A sprue picker's wrist turns its gripper by 90°. A rack drives this shaft, and the gripper hangs from it.

Datum: the shaft's axis, at the rack's height; z up.
- Rack: module 1, 20° pressure angle, pitch line 9 mm from the axis toward −x, travel 14.1 mm along y, force up to 226 N. At the start of its travel, with the gripper's set screws at −y, one of its gaps is centred on the shaft's axis.
- Upper bearing: 12 mm bore, z 26 to 34, inner ring 17.1 mm outside. A plate closes the housing at z 34.
- Lower bearing: 12 mm bore, z −23 to −17, inner ring 15.8 mm outside.
- Housing bore between them: 26 mm.
- Gripper: a 12 mm bore from z −36 to z −54, with M5 set screws from −y at z −41 and z −49. It must not drop off if they work loose.
- Load: 226 N along x at the jaws' tips, 205 mm below the lower bearing.
- 300 a year.

The side load decides the material: 226 N × 0.205 m = 46 N·m bends the 12 mm journal with 273 MPa. That is under the yield of C45, but without much to spare, so the shaft is solid and has no cross hole.

A 9 mm pitch radius at module 1 means 18 teeth, cut directly on the shaft, so there is no joint to slip. Over a 16 mm face the tooth load gives about 46 MPa at the root.

Shoulders of 15 mm on both sides of the pinion locate the bearings. They touch only the inner rings, and they lie below the teeth's 15.5 mm root, so the hob runs out freely.

The set screws bear on a flat 1 mm deep. It stops 2 mm before the shaft's end, and the lip left there catches loose screws before the gripper can fall. But the lip is only 1 mm high: at 0.8 mm pitch it holds for the screws' first 1.2 turns, and once both have backed out further the gripper drops. The lip alone therefore does not meet the brief, and both screws must go in with medium-strength threadlocker on clean threads.

The shaft is turned from bar, hobbed, milled and blackened.

The part in build123d (millimetres):

```python
"""Wrist shaft. The pinion is cut on it, and the gripper's set screws bear on a flat with a lip under it"""

import math
from build123d import *

SIDES = (-1, 1)
CUT = Mode.SUBTRACT
FAR = 1000  # beyond any face of the shaft
LEAD_IN = 0.5
PLATE_Z = 448  # top of the plate that closes the housing; this and WRIST_Z, the shaft's datum, are heights in the whole picker
WRIST_Z = 402
BEARINGS = {"6205": (25, 52, 15, 33.6), "6200": (10, 30, 9, 16.4), "6001": (12, 28, 8, 17.1), "6901": (12, 24, 6, 15.8), "6008": (40, 68, 15, 49.2)}  # bore, outside, width, inner ring
WRIST_PLATE_T = 12
MODULE, TEETH, BACKLASH, PINION_HALF = 1, 18, 0.08, 8
PITCH_R = MODULE * TEETH / 2
WRIST_BOTTOM = -26
WRIST_TOP = PLATE_Z - WRIST_PLATE_T - WRIST_Z
WRIST_LIP, SHAFT_END, SHAFT_FLAT = WRIST_BOTTOM + 3, -54, (5, 2, 17)


def polar(radius, angle):
    return radius * math.cos(math.radians(angle)), radius * math.sin(math.radians(angle))


def both(half, middle=0):
    return middle - half, middle + half


def block(xs, ys, zs, mode=Mode.ADD):
    with Locations((min(xs), min(ys), min(zs))):
        Box(abs(xs[1] - xs[0]), abs(ys[1] - ys[0]), abs(zs[1] - zs[0]), align=Align.MIN, mode=mode)


def outline(plane, *corners):
    """A sketch through corners (u, v), or (u, v, radius) where one is rounded."""
    points = [c[:2] for c in corners]
    if sum(a[0] * b[1] - a[1] * b[0] for a, b in zip(points, points[1:] + points[:1])) < 0:
        points.reverse()
    with BuildSketch(plane) as sketch:
        Polygon(*points, align=None)
        for u, v, radius in (c for c in corners if len(c) > 2 and c[2]):
            fillet(sketch.vertices().sort_by_distance((u, v, 0))[0], radius)
    return sketch.sketch


def oblong(plane, us, vs, radius=0):
    return outline(plane, (us[0], vs[0], radius), (us[1], vs[0], radius), (us[1], vs[1], radius), (us[0], vs[1], radius))


def stepped(start, *steps, edge=LEAD_IN):
    """The contour (diameter, z) of steps (diameter, end), with every outside edge chamfered."""
    points, sizes = [], [0, *(d for d, _ in steps), 0]
    for (d, end), before, after in zip(steps, sizes, sizes[2:]):
        first, last = min(edge, (d - before) / 2), min(edge, (d - after) / 2)
        points += [(d - 2 * first, start), (d, start + edge)] if first > 0 else [(d, start)]
        points += [(d, end - edge), (d - 2 * last, end)] if last > 0 else [(d, end)]
        start = end
    return [p for p, q in zip(points, [(0, 0), *points]) if math.dist(p, q) > 1e-6]


def turned(contour, grooves=()):
    """Revolves a contour about Z and sinks grooves (root diameter, from, to) into it."""
    revolve(outline(Plane.XZ, (0, contour[0][1]), *((d / 2, z) for d, z in contour), (0, contour[-1][1])), Axis.Z)
    for root, z0, z1 in grooves:
        revolve(oblong(Plane.XZ, (root / 2, root), (z0, z1)), Axis.Z, mode=CUT)


UPPER_BEARING_Z, LOWER_BEARING_TOP = WRIST_TOP - BEARINGS["6001"][2], WRIST_LIP + BEARINGS["6901"][2]
WRIST_SHAFT = stepped(SHAFT_END, (11.98, WRIST_LIP - 1), (12, LOWER_BEARING_TOP), (15, -PINION_HALF), (MODULE * (TEETH + 2), PINION_HALF), (15, UPPER_BEARING_Z), (12, WRIST_TOP - 0.5), edge=0.3)


def tooth_gap():
    """The involute gap that follows the tooth on +X."""
    pressure = math.radians(20)
    base, root, tip = PITCH_R * math.cos(pressure), PITCH_R - 1.25 * MODULE, PITCH_R + 1.2 * MODULE

    def flank(radius, side):
        roll = math.acos(min(base / radius, 1))
        half = (math.pi * MODULE / 2 + BACKLASH) / (2 * PITCH_R) - math.tan(pressure) + pressure + math.tan(roll) - roll
        return polar(radius, 180 / TEETH + side * math.degrees(half))

    with BuildSketch() as gap:
        with BuildLine():
            for side in SIDES:
                Spline(*(flank(base + (tip - base) * k / 4, side) for k in range(5)))
            Polyline(flank(base, -1), flank(root, -1), flank(root, 1), flank(base, 1))
            Line(flank(tip, -1), flank(tip, 1))
        make_face()
    return gap.sketch


gap = tooth_gap()
with BuildPart() as shaft:
    turned(WRIST_SHAFT)
    with BuildSketch():
        with PolarLocations(0, TEETH):
            add(gap)
    extrude(amount=PINION_HALF, both=True, mode=CUT)
    block(both(FAR), (-FAR, -SHAFT_FLAT[0]), [SHAFT_END + z for z in SHAFT_FLAT[1:]], CUT)

result = shaft.part
```
